The front of a 3.4 kg floor robot rests on one small swivelling wheel. Design the piece that holds this wheel and turns with it. Measure from the swivel axis and the floor.

- A vertical 4 mm steel stem, knurled at its lower end, is fixed in this piece from 22 mm above the floor upward. It turns in the chassis.
- The wheel is 20 mm in diameter and 13.4 mm wide. It runs on a 3 mm pin 20 mm long, 6 mm behind the swivel axis and 10 mm up.
- The piece turns in a round well 46 mm in diameter, whose flat roof, 31 mm up, takes the thrust.
- The robot meets 12 mm door sills from any swivel angle, and must ride up rather than stop.
- Load: up to 33 N if the robot is set down on its nose.
- Hair and grit collect here.
- Yearly need: 60,000.

A bare fork would catch on a 12 mm sill, which is higher than the wheel's axle. I wrap the wheel in a round bowl instead. Its side climbs at about 56 degrees, from 17 mm off the swivel axis at 5.5 mm above the floor to 22 mm off the axis at 13 mm up, with a rounded foot. It stands so far out for the sake of a wheel that leads, as it can after the robot has backed up. A gentler ramp of 47 degrees, from 10.5 mm off the axis, would lose its slope to the wheel's pocket up to 12.2 mm, and a 12 mm sill would strike the wheel at axle height, 16 mm from the swivel axis, where the ramp beside it would reach only 15 mm. Here the sill's edge meets the ramp 21 mm off the axis, clear of the wheel at any swivel angle. Straight behind the wheel the pocket takes only the ramp's foot, up to about 6.2 mm, and there the tread takes over the edge, nearly 4 mm below the axle. The price is a steeper climb: before friction the ramp takes a push of 1.5 times the load on the nose, against 1.1 times at 47 degrees. With a friction of 0.3 between ABS and sill this becomes 3.3 times, against 2.0, and the tread of a leading wheel then takes 2.4 times. Whether the drive wheels can push so hard is still to be tried on a 12 mm sill. The bowl's inside follows 2 mm behind the ramp. The block round the wheel and the axle's bosses are trimmed to end within this wall, so that no hollow is left under them, which the mould could not release. The bowl's 44.6 mm diameter leaves at least 0.5 mm all round in the well.

It is moulded in ABS. The wheel's pocket is 14.5 mm wide, which leaves about 0.5 mm on each side at the axle, and nearly 0.9 mm beyond the tread.

The stem's bore is 3.94 mm and grips about 5 mm of the knurled end. Above that it widens slightly, so the stem enters easily. The pin's holes are 2.94 mm and grip 2.75 mm on each side; slides form them from both flanks. The pin's ends lie about 9 mm inside the bowl's flanks, so a thin punch drives it home. An 8 mm pad on top stands 0.1 mm below the roof and carries the thrust close to the axis, where friction has little leverage.

The part in CadQuery (millimetres):

```python
"""Caster fork."""

import math

import cadquery as cq

WALL = 2
DRAFT = 0.6
TIGHT = 0.06
CASTER_TRAIL = 6
CASTER_WHEEL_R = 10
CASTER_ROOF = 31


def block(x0, x1, y0, y1, start, end, radius=0):
    """A rectangle extruded from start up to end, narrowing toward end by the draft."""
    outline = cq.Sketch().rect(x1 - x0, y1 - y0)
    if radius:
        outline = outline.vertices().fillet(radius)
    return (
        cq.Workplane("XY", origin=((x0 + x1) / 2, (y0 + y1) / 2, start))
        .placeSketch(outline)
        .extrude(end - start, taper=DRAFT)
    )


def turned(*corners):
    """A profile of (radius, z) corners, revolved about the z axis."""
    return cq.Workplane("XZ").polyline(corners).close().revolve(360, (0, 0, 0), (0, 1, 0))


def opened(d, length):
    """Radius of a hole that opens by 1 degree over the length."""
    return d / 2 + length * math.tan(math.radians(1))


well = CASTER_TRAIL - CASTER_WHEEL_R - 0.9, CASTER_TRAIL + CASTER_WHEEL_R + 0.9

fork = block(-9.2, 9.2, well[0] - WALL, well[1] + 8, 6.5, 23, 3)
fork = fork.union(block(-20, 20, CASTER_TRAIL - 3, CASTER_TRAIL + 3, 6.5, CASTER_WHEEL_R + 3))  # round the axle

# trims both to the middle of the bowl's wall
fork = fork.cut(turned((16.4, 4), (26, 4), (26, 23), (21.3, 23), (21, 13.3), (16.4, 6.5)))

# the bowl; its slope stands outside the wheel's pocket, and meets a sill of 12 from any side
bowl = turned((0, 5.5), (17, 5.5), (22, 13), (22.3, 23), (20.3, 23), (20, 13.6), (15.9, 7.5), (0, 7.5))
bowl = bowl.edges(cq.selectors.RadiusNthSelector(0)).fillet(3)
bowl = bowl.faces("<Z").edges("%CIRCLE").fillet(5)
fork = fork.union(bowl)

boss = cq.Workplane("XY", origin=(0, 0, 23)).circle(8 / 2).extrude(CASTER_ROOF - 0.1 - 23, taper=DRAFT)
fork = fork.union(boss)
fork = fork.cut(block(-7.25, 7.25, *well, 5, 21, 1))

# the upright bore is true to size up to 27, then opens toward its mouth
d = 4 - TIGHT
fork = fork.cut(turned((0, 20), (d / 2, 20), (d / 2, 27), (opened(d, CASTER_ROOF - 27), CASTER_ROOF), (0, CASTER_ROOF)))

# chamfer at the mouth of the bore
mouth = CASTER_ROOF - 0.1
fork = fork.cut(turned((0, mouth), (2.4, mouth), (1.9, mouth - 0.5), (0, mouth - 0.5)))

# the axle's bore is true to size between the lands, then opens toward both sides
d = 3 - TIGHT
axle = (
    cq.Workplane("XY", origin=(0, CASTER_TRAIL, CASTER_WHEEL_R))
    .polyline([(-25, 0), (-25, opened(d, 15)), (-10, d / 2), (10, d / 2), (25, opened(d, 15)), (25, 0)])
    .close()
    .revolve(360, (0, 0, 0), (1, 0, 0))
)
fork = fork.cut(axle)

result = fork
```
